- Carries an air receiver and a filter regulator, so that both can be piped on the bench and hung on a column as one set.
- Datum: plate centre, y up. The column's side is flat painted steel with four M8 threads at x −168 and 170, y ±56.
- Receiver, 2.2 kg, standing 87 mm out: M6 threads in the back of its saddles at x −132 and −56, y −52 and 56.
- Regulator, 0.45 kg: a bracket with two 5.5 mm holes at x 70 and 146, y −22, screwed on from the front.
- Shop hall with spatter. One per machine, 120 a year.

The receiver can only be screwed on from behind, yet the plate must lie flat on the column. Its four M6 screws are therefore countersunk into the back. In 8 mm plate the countersink is 3.4 mm deep and leaves 4.6 mm under the head.

The same thickness gives the regulator's M5 screws 8 mm of thread, so no nuts are needed behind. S355 is stiff, cheap to laser-cut and painted like the column.

The plate measures 386 × 152 mm with R8 corners, which leaves at least 20 mm from the centres of the four Ø9 mounting holes to the edge. Those holes lie near the corners, where a key reaches them beside the receiver. The front rim is broken by 0.5 mm because hands meet it.

The part in CadQuery (millimetres):

```python
"""Air plate."""

import cadquery as cq

EDGE_BREAK = 0.5  # on cut edges that a hand meets


def grid(xs, ys):
    return [(x, y) for x in xs for y in ys]


CLEAR = {6: 6.6, 8: 9}
SUNK_HEAD = 2.24  # ISO 10642, times the thread

UNDER = cq.Plane(origin=(0, 0, 0), xDir=(1, 0, 0), normal=(0, 0, -1))


def moved_to(points, *places):
    return [(x + u, y + v) for u, v in places for x, y in points]


AIR_PLATE_T = 8
AIR_PLATE_SCREWS = grid((-168, 170), (-56, 56))
RECEIVER_AT = (-94, 0)
RECEIVER_SCREWS = grid((-38, 38), (-52, 56))
REGULATOR_AT = (108, 0)
REGULATOR_SCREWS = grid((-38, 38), (-22,))

plate = (
    cq.Workplane("XY")
    .box(386, 152, AIR_PLATE_T, centered=(True, True, False))
    .edges("|Z")
    .fillet(8)
    .faces(">Z")
    .edges()
    .chamfer(EDGE_BREAK)
)

# Mounting holes, and M5 threads for the regulator
plate = (
    plate.copyWorkplane(cq.Workplane("XY", origin=(0, 0, AIR_PLATE_T)))
    .pushPoints(AIR_PLATE_SCREWS)
    .hole(CLEAR[8])
    .pushPoints(moved_to(REGULATOR_SCREWS, REGULATOR_AT))
    .hole(5)
)

# Clearance holes for the receiver's M6 screws, sunk from below
result = (
    plate.copyWorkplane(cq.Workplane(UNDER))
    .pushPoints([(x, -y) for x, y in moved_to(RECEIVER_SCREWS, RECEIVER_AT)])
    .cskHole(CLEAR[6], SUNK_HEAD * 6, 90)
)
```
